Each mist canister of a disinfection robot drops into a fixed cup on a steel deck; 800 cups a year. Heights are from the deck, positions from the canister's axis. The canister is a rounded rectangle, 143 x 161 mm at height 155, narrowing by 1° a side down to its foot at 8.7. Its lower part, the basin, stands on a 1.6 mm skirt round a bay 29 mm deep. Notches in the skirt let spills through at both x sides, and one at +y, 13 mm high and at least 5 mm wide, is for a key. The canister weighs 4 kg full, lifts out by hand once emptied and must go in one way round only. Its electrical socket has a 16 mm sleeve, 7 mm long, and belongs at y -46. Its fan draws up to 11 m³/h, which has to come in from under the cup. The deck has M4 nuts at (-38, 22) and (38, -22), and a drain grommet with a 9.5 mm bore at y -66. Spilt disinfectant must run to that drain and stay off socket, screws and air inlets.

Polypropylene stands the disinfectant, and 800 a year justify a mould. The wall is 2 mm and follows the canister's 1° taper with 1 mm of gap, so the canister comes free as soon as it is lifted and the moulding leaves its tool. A 5 mm flange stiffens the rim.

Four feet hold the floor 6.5 mm off the deck, and the fan's air comes in beneath. It rises through two 28 mm pipes, at about 2.5 m/s for the full 11 m³/h.

Everything that must stay dry ends high. The pipes and the socket's 16 mm gland rise to 21 mm and the two screw towers to 20, while the floor is at 8.7. A spill would have to stand 11 mm deep to reach a screw, and the spout drains it first. The spout tapers to a light squeeze in the grommet.

One rib inside the wall, 12 mm high, keys the canister.

CAD program (CadQuery, mm):

```python
"""Collar."""

import math
import cadquery as cq

CLEAR = {3: 3.4, 4: 4.5, 5: 5.5, 6: 6.6}  # clearance holes
CORE_X, CORE_Y = 14, 23  # centres of the section's corners
WALL, DRAFT, BORE_DRAFT = 2.2, 1, 0.5
CAN_R, COLLAR_H = 57.5, 155  # corner radius of the canister at the collar's top
COLLAR_GAP, COLLAR_WALL, COLLAR_FLANGE = 1, 2, 5
COLLAR_FLOOR, COLLAR_FEET, FOOT_R, TOWER_H = 6.5, (76, 44), 4.5, 20  # two of the feet rise as towers, which keep their screws above any spill
GLAND_Y, GLAND_R, GLAND_H, INLET_PITCH, INLET_R = -46, 8, 21, 92, 14  # the ways in for the lead and for the fan's air end above any spill
DRAIN_Y = -66
DRAIN_R = 3
DRAIN_LOW = -5
COLLAR_KEY = (1.6, 6, 12)  # a rib that lets the basin down one way round only
BASIN_FOOT = COLLAR_FLOOR + WALL
UP = (0, 0, 1)
DOWN = (0, 0, -1)
REAR = (1, 0, 0)
BOTH = (-1, 1)


def grid(length, width):
    return [(a * length / 2, b * width / 2, 0) for a in BOTH for b in BOTH]


def pair(length):
    return [(a * length / 2, 0, 0) for a in BOTH]


def spin(points):
    """A turned body from its half section, as (radius, z)."""
    return cq.Workplane("XZ").polyline(points).close().revolve(360, (0, 0, 0), (0, 1, 0))


def cone(r, wide, narrow, draft=BORE_DRAFT):
    """A moulded pin or boss, of radius r at its wide end."""
    return spin([(0, wide), (r, wide), (r - abs(narrow - wide) * math.tan(math.radians(draft)), narrow), (0, narrow)])


def can_radius(z):
    """Corner radius of the canister's outside at that height."""
    return CAN_R - (COLLAR_H - z) * math.tan(math.radians(DRAFT))


def can_section(r):
    return cq.Sketch().rect(2 * (CORE_X + r), 2 * (CORE_Y + r)).vertices().fillet(r).reset()


def can_body(r, wide, narrow, draft=DRAFT):
    """A body of the canister's section, with corner radius r at its wide end."""
    plane = cq.Plane(origin=(0, 0, wide), xDir=REAR, normal=UP if narrow > wide else DOWN)
    return cq.Workplane(plane).placeSketch(can_section(r)).extrude(abs(narrow - wide), taper=draft)


def collar_room():
    room = can_body(can_radius(COLLAR_H) + COLLAR_GAP, COLLAR_H, BASIN_FOOT)
    return room.faces("<Z").edges().fillet(0.8)


def collar_pipes():
    """The lead's gland and the two air inlets: the place and bore radius of each."""
    return [((0, GLAND_Y, 0), GLAND_R), *[(spot, INLET_R) for spot in pair(INLET_PITCH)]]


under = COLLAR_H - COLLAR_WALL
collar = (
    can_body(can_radius(under) + COLLAR_GAP + COLLAR_WALL, under, COLLAR_FLOOR)
    .faces("<Z").edges().fillet(2.8)
)
flange = (
    cq.Workplane("XY", origin=(0, 0, under))
    .placeSketch(can_section(CAN_R + COLLAR_GAP + COLLAR_WALL + COLLAR_FLANGE))
    .extrude(COLLAR_WALL)
)
collar = collar.union(flange).cut(collar_room())

for spot in grid(*COLLAR_FEET):
    collar = collar.union(cone(FOOT_R, COLLAR_FLOOR, 0, DRAFT).translate(spot))
    collar = collar.cut(cone(CLEAR[4] / 2 + 0.2, 0, COLLAR_FLOOR).translate(spot))
for spot in grid(*COLLAR_FEET)[1:3]:
    collar = collar.union(cone(FOOT_R, BASIN_FOOT, TOWER_H, DRAFT).translate(spot))
    collar = collar.cut(cone(CLEAR[4] / 2 + 0.2, 0, TOWER_H).translate(spot))
for spot, r in collar_pipes():
    collar = collar.union(cone(r + 1.8, BASIN_FOOT, GLAND_H, DRAFT).translate(spot))
    collar = collar.cut(cone(r, COLLAR_FLOOR, GLAND_H, DRAFT).translate(spot))

rib = (  # the rib that keys the basin
    cq.Workplane("XY", origin=(0, 0, BASIN_FOOT))
    .center(0, CORE_Y + can_radius(BASIN_FOOT) + COLLAR_GAP + COLLAR_WALL / 2 - COLLAR_KEY[1] / 2)
    .rect(*COLLAR_KEY[:2])
    .extrude(COLLAR_KEY[2], taper=BORE_DRAFT)
)
collar = collar.union(rib)
collar = collar.union(cone(DRAIN_R + 1.9, COLLAR_FLOOR, DRAIN_LOW, DRAFT).translate((0, DRAIN_Y, 0)))  # spout
collar = collar.cut(cone(DRAIN_R + 0.25, BASIN_FOOT, DRAIN_LOW, DRAFT).translate((0, DRAIN_Y, 0)))

result = collar
```
